A magnet on the end of a motor shaft tells a sensor chip the shaft's angle. I need the part that holds the two together.

Measure from the shaft's end face. The steel shaft is Ø7.97 there and is free for 5.5 mm back to a larger step. The magnet is a disc, Ø8 x 2.5, magnetised across its diameter. Its outer face must lie 3.5 mm beyond the shaft's end, centred on the shaft, and 2 mm short of the sensor's board. A fixed Ø14 hole surrounds the assembly.

The part must not draw the magnet's field away from the sensor. It turns at up to 4500 rpm, carries no load but its own weight, and gets as hot as the motor's frame. Nothing may need adjusting at assembly. We use 20,000 a year.

Steel would short-circuit the magnet's field, so I choose brass. C360 also cuts quickly on a bar lathe, and both seats are simply bored.

The hub is Ø11 and 8 mm long, which leaves 1.5 mm to the fixed hole. One end has a Ø8 bore, 4.5 deep, for the shaft; it stays 1 mm clear of the step. The other has a Ø8.05 pocket, 2.5 deep, so that the magnet lies flush. Both are glued, as there is hardly any load.

Between them a 1 mm thick rim narrows to Ø6. The shaft's end stops on one side and the magnet on the other, so the magnet's face lands 1 + 2.5 = 3.5 mm beyond the shaft without a gauge. Small chamfers at both mouths guide the parts in.

CAD program (build123d, mm):

```python
"""Encoder hub.

z = 0 is the hub's end toward the motor, and z runs toward the sensor; the shaft's end face lies at z = 4.5.
SHAFT_END and HUB_AT alone are measured from the motor's mounting face.
"""

from build123d import *

STUB_D = 8
SHAFT_END = 92
HUB_D, HUB_AT, HUB_L, SENSOR_MAGNET = 11, 87.5, 8, (8, 2.5)


def section(points, plane=Plane.XZ):
    """A closed outline; on Plane.XZ its points are radius and z."""
    with BuildSketch(plane) as outline:
        Polygon(*points, align=None)
    return outline.sketch


HUB_SEAT, HUB_POCKET = SHAFT_END - HUB_AT, SENSOR_MAGNET[0] + 0.05

floor = HUB_L - SENSOR_MAGNET[1]
with BuildPart() as hub:
    revolve(section([(STUB_D / 2 + 0.3, 0), (HUB_D / 2 - 0.3, 0), (HUB_D / 2, 0.3), (HUB_D / 2, HUB_L - 0.3), (HUB_D / 2 - 0.3, HUB_L), (HUB_POCKET / 2 + 0.3, HUB_L), (HUB_POCKET / 2, HUB_L - 0.3),
                     (HUB_POCKET / 2, floor), (3, floor), (3, HUB_SEAT), (STUB_D / 2, HUB_SEAT), (STUB_D / 2, 0.3)]), Axis.Z)

result = hub.part
```
